- Joins a piston rod to the cross pin that works both jaws of a gripper.
- Datum: the cross pin's axis; x points forward along the rod.
- Cross pin: 5.97 mm, hardened steel, square to the rod.
- Rod: 7.94 mm, its shoulder at x = -12.7, with a centring spigot 5.96 mm across and 1.8 mm long ahead of it.
- An M4 screw runs through the hollow rod and reaches 7.7 mm past the shoulder; it must hold the driver on.
- Rollers on the cross pin leave 8.2 mm between them.
- Ahead, other parts come to within 6 mm of the datum at full travel.
- Loads at 7 bar: 344 N push, 308 N pull.
- Goes in from the side, after the rod. 1,500 a year.

The driver is a small block, 8 mm thick to leave 0.1 mm beside each roller. Its round nose, 5.5 mm in radius, stays 0.5 mm clear at full travel and leaves 2.5 mm of metal round the pin. The pull there is 308 / (2 x 2.5 x 8) = 8 MPa.

At the back, a 6 mm socket 2 mm deep centres the rod, whose shoulder seats on the end face and takes the push. The M4 thread is tapped right through into the eye, so there is no blind hole to clean, and the screw engages 5.7 mm.

It is milled from square bar in 16MnCr5. The eye is case hardened and ground to hold the hard pin; the thread stays soft, so it will not turn brittle.

CAD program (build123d, mm):

```python
"""Jaw driver."""

from build123d import *

LEAD_IN = 0.3
M4 = 4
SPIGOT_D = 6
SOCKET_L = 2
CAM_PIN_D = 6
DRIVER_W, DRIVER_T, DRIVER_L = 11, 8, 12.7

with BuildPart() as driver:
    with BuildSketch():
        Rectangle(DRIVER_L, DRIVER_W, align=(Align.MAX, Align.CENTER))
        Circle(DRIVER_W / 2)
    extrude(amount=DRIVER_T / 2, both=True)
    with Locations((0, 0, DRIVER_T / 2), Location((0, 0, -DRIVER_T / 2), (180, 0, 0))):
        CounterSinkHole(CAM_PIN_D / 2, CAM_PIN_D / 2 + LEAD_IN, DRIVER_T, 90)
    with Locations(Location((-DRIVER_L, 0, 0), (0, -90, 0))):
        Hole(SPIGOT_D / 2, SOCKET_L)
        Hole(M4 / 2, DRIVER_L)  # tapped right through into the eye

result = driver.part
```
